- Holds the hook of a tension spring on a swinging crank. Its other end runs in a curved slot, whose ends stop the crank.
- Datum: the crank's outer face. The crank is 3 mm thick with a 3 mm reamed hole.
- Behind the crank lie a 0.5 mm nylon washer with a 3.2 mm bore, then a 2 mm wall with the slot, 3.66 mm wide.
- The spring's wire is 1.4 mm thick, and its line of pull runs 5.5 mm outside the datum.
- Pull: 92 N at full swing, across the post.
- Wheels turn in a plane that begins 10 mm outside the datum.
- Floor dust. 50 pieces a year.

The post is a cantilever with a groove at one end and a stop pin at the other, all on one axis. It is turned from 303 bar, tail first, and parted off in the same set-up. This steel cuts freely and doesn't rust in a dusty slot.

The tail is 3.03 mm thick, a press fit in the crank, and 5.8 mm long: through crank, washer and wall, with 0.3 mm to spare. A 5 mm body seats on the crank's face.

The groove is 2.4 mm wide and centred 5.5 mm up, so the hook pulls in line. Its floor is 3 mm thick, and a 1.4 mm head keeps the hook on. The post ends 8.1 mm up, clear of the wheels.

The weakest section is the tail at the crank's face: 92 × 5.5 / 2.73 = 185 MPa, against about 240 MPa at yield. The margin is small, so the spring must not be made stiffer.

The model, in FreeCAD:

```python
"""Spring post."""

import FreeCAD as App
import Part
from FreeCAD import Vector

WASHERS = {3: (3.2, 7, 0.5), 4: (4.3, 9, 0.8), 5: (5.3, 10, 1)}  # ISO 7089
PRESS = 0.03
LEAD_IN = 0.3
SHEET = 2
HULL_HALF = 84
SPRING_Y = 93
SWING_ARM, ARM_WASHER, POST_PIN = 3, WASHERS[3][2], 3
HOOK_GROOVE = 2.4
POST_HEAD = 1.4
ANCHOR_HIGH = SPRING_Y - HULL_HALF + HOOK_GROOVE / 2 + POST_HEAD


def section(*corners):
    """Half the section of a round piece: corners (diameter, z), or (diameter, z, chamfer)."""
    spots, points = [Vector(c[0] / 2, 0, c[1]) for c in corners], []
    for k, corner in enumerate(corners):
        ways = [(spots[n % len(spots)] - spots[k]).normalize() for n in (k - 1, k + 1)]
        points += [spots[k] + way * corner[2] for way in ways] if corner[2:] else [spots[k]]
    return Part.Face(Part.makePolygon(points + [points[0]]))


tail, top = SWING_ARM + ARM_WASHER + SHEET + 0.3, ANCHOR_HIGH - ARM_WASHER - SWING_ARM
neck = top - POST_HEAD
post = section((0, -tail), (POST_PIN + PRESS, -tail, LEAD_IN), (POST_PIN + PRESS, 0), (5, 0), (5, neck - HOOK_GROOVE), (POST_PIN, neck - HOOK_GROOVE), (POST_PIN, neck),
               (5, neck), (5, top, LEAD_IN), (0, top)).revolve(Vector(0, 0, 0), Vector(0, 0, 1), 360)

result = post
Part.show(result)
```
